Each end of a motor's magnet rotor needs a place for balancing weights. Measure radially from the shaft's axis and axially from the end of the magnet stack.

The shaft's seat is 200.08 in diameter and has no key at this point. The rear piece also rests against a shaft collar of radius 105. The magnets' backs lie at radius 124, and steel that bridges their ends would short their flux. At the front, a fixed bearing cap stands 7.5 mm from the stack and covers radii from 101 to 135, so weights must not stick out.

The rotor weighs up to about 200 kg and must survive 1000 rpm, and the weights must be adjustable on the balancing machine. 1,800 a year.

A plain steel ring with threaded holes does this, with set screws as weights that reach on into the stack's solid steel yoke. It is 5 thick, which leaves 2.5 mm to the bearing cap as long as the screws end flush.

The outside radius is 123, 1 mm inside the magnets' backs, so the ring does not bridge their ends. The bore is ground to 200.00 for a shrink of 0.04 a side, with a 0.5 chamfer at both mouths to start it on the shaft.

Twelve M12 holes go right through at radius 114. They clear the 105 collar, so they can be reached from outside at both ends of the rotor, at the front only before the bearing cap goes on. An M6 screw that fills the 5 mm would weigh about 0.7 g and correct about 80 g·mm. Six neighbouring ones together would correct only about 310 g·mm, while balance grade G 6.3 at 1000 rpm lets 60 g·mm per kg remain, or about 6,000 g·mm at each end of a 200 kg rotor. So the weights are screws M12 x 25 of about 16 g each, which end flush. Six neighbours correct about 7,000 g·mm, so an end may start with 13,000 g·mm, its 100 kg lying 0.13 mm off the axis.

The screws need room behind the ring. The yoke's designer is asked for twelve 13 mm holes at radius 114, right through the 23 mm long ring at each end of the yoke, with the key midway between two of them. They leave 3.5 mm of steel under the magnets. The balance ring has no key, so a jig holds its holes in line with the yoke's while it is shrunk on; the screws then have 0.5 mm to spare all round. A flush screw ends 3 mm short of the next yoke ring, because one tightened against it could push the balance ring off. Thread-locking adhesive on degreased threads holds the screws once the rotor is balanced.

C45 takes the thread and the shrink. The blank is laser-cut, then bored, drilled and tapped in a jig, and oiled.

The part in FreeCAD (millimetres):

```python
"""Balance ring."""

import math

import FreeCAD as App
import Part
from FreeCAD import Vector

LEAD_IN = 0.5
SEAT_R = 100
BALANCE_R, BALANCE_T, BALANCE_HOLE_R, BALANCE_HOLES = 123, 5, 114, 12  # below the magnets, whose flux it would short

profile = Part.makePolygon([
    Vector(SEAT_R + LEAD_IN, 0, 0),
    Vector(BALANCE_R, 0, 0),
    Vector(BALANCE_R, 0, BALANCE_T),
    Vector(SEAT_R + LEAD_IN, 0, BALANCE_T),
    Vector(SEAT_R, 0, BALANCE_T - LEAD_IN),
    Vector(SEAT_R, 0, LEAD_IN),
    Vector(SEAT_R + LEAD_IN, 0, 0),
])
ring = Part.Face(profile).revolve(Vector(0, 0, 0), Vector(0, 0, 1), 360)

holes = []
for i in range(BALANCE_HOLES):
    angle = math.radians((180 + 360 * i) / BALANCE_HOLES)  # the key, on +x, lies midway between two
    position = Vector(BALANCE_HOLE_R * math.cos(angle), BALANCE_HOLE_R * math.sin(angle), -1)
    holes.append(Part.makeCylinder(12 / 2, BALANCE_T + 2, position))  # M12, for balancing weights that reach into the yoke

result = ring.cut(holes)
Part.show(result)
```
